A steel release lever on a pair of locking pliers needs a soft, grippy cover where the finger presses it, with up to 133 N. Measured from the lever's pivot, with y toward the jaws, the tail to be covered runs from about y = −55 to a hooked tip at y = −100.6; it is 5 mm thick and 6 to 7 mm deep. It lies in a handle trough 8.4 mm wide inside and must swing out of it freely. The cover meets oil, damp and dirty hands, mustn't slide off, and is needed 200,000 times a year by a shop that can't dip-coat.

Without a dip line, the cover is injection moulded straight onto the finished lever, in TPE. This also spares a fitting operation, and the melt closes round the hooked tip, which keys the sleeve against sliding off.

It is 7 mm thick over the 5 mm steel, so the wall is 1 mm on each flat face. In the 8.4 mm trough that leaves 0.7 mm a side, and the sleeve doesn't rub as the lever swings. The outline follows most of the tail at a similar distance, about 1.1 mm at the tip. The wall isn't even, though. On the edge away from the hook it grows from 1.3 mm at y = −70 to 2.2 mm near the upper end, and over the steel's square corners the 2 mm rounding leaves only 2 − √(1² + 1²) = 0.6 mm. So the melt should enter at the thick upper end, which also sets the cooling time, and the corners are where the sleeve will wear through first.

The outer edges are rounded to 2 mm, as the finger presses on an edge of the lever and not on its flat face. The upper end stops at about y = −54.

The model, in FreeCAD:

```python
"""Sleeve."""

import math

import FreeCAD as App
import Part
from FreeCAD import Vector

LINK_T = 5
LEVER_T, SLEEVE_T, SLEEVE_R = LINK_T, 7, 2
LEVER_NOSE = [(-0.6, 9.2, 2.5), (-6, 7.8, 2.5), (-3.5, 0, 20)]  # it meets the handle's floor when the lever is lifted
LEVER_BACK = [(-0.5, -22, 60), (-2.5, -39, 10), (-7.2, -45.5, 2.5), (-3, -51, 5), (-3.5, -57, 30)]  # its knuckle lies on the floor
LEVER_TAIL = [(-13, -94, 4), (-16.9, -98, 2.2), (-13.4, -101.4, 2.5), (-7.5, -96.8, 4), (1, -69.6, 60), (4, -45, 100)]
LEVER = [*LEVER_NOSE, *LEVER_BACK, *LEVER_TAIL, (12.75, -18.6, 1.5), (10.45, -11.85, 60)]  # the crown before the hump stops the toggle, and trips it
SLEEVE = [(5.7, -52.3, 2.6), (-4.4, -56, 2.6), (-6.8, -66, 30), (-14, -93.3, 3), (-18.4, -98, 3.2), (-13.5, -102.9, 3.7), (-6.6, -97.5, 5), (2.2, -70, 100)]


def rounded(corners):
    """The start, middle and end of the arc at each (x, y, radius) corner."""
    points = [Vector(x, y, 0) for x, y, _ in corners]
    arcs = []
    for i, (_, _, radius) in enumerate(corners):
        corner = points[i]
        back = (points[i - 1] - corner).normalize()
        ahead = (points[(i + 1) % len(points)] - corner).normalize()
        half = back.getAngle(ahead) / 2
        reach = radius / math.tan(half)
        middle = corner + (back + ahead).normalize() * (radius / math.sin(half) - radius)
        arcs.append((corner + back * reach, middle, corner + ahead * reach))
    return arcs


def plate(corners, thickness):
    arcs = rounded(corners)
    last = arcs[-1][2]
    edges = []
    for start, middle, end in arcs:
        edges.append(Part.LineSegment(last, start).toShape())
        edges.append(Part.Arc(start, middle, end).toShape())
        last = end
    outline = Part.Face(Part.Wire(edges))
    return outline.extrude(Vector(0, 0, thickness)).translated(Vector(0, 0, -thickness / 2))


def sleeve_form():
    form = plate(SLEEVE, SLEEVE_T)
    rims = [edge for edge in form.Edges if edge.BoundBox.ZLength < SLEEVE_T / 2]
    return form.makeFillet(SLEEVE_R, rims)


result = sleeve_form().cut(plate(LEVER, LEVER_T))
Part.show(result)
```
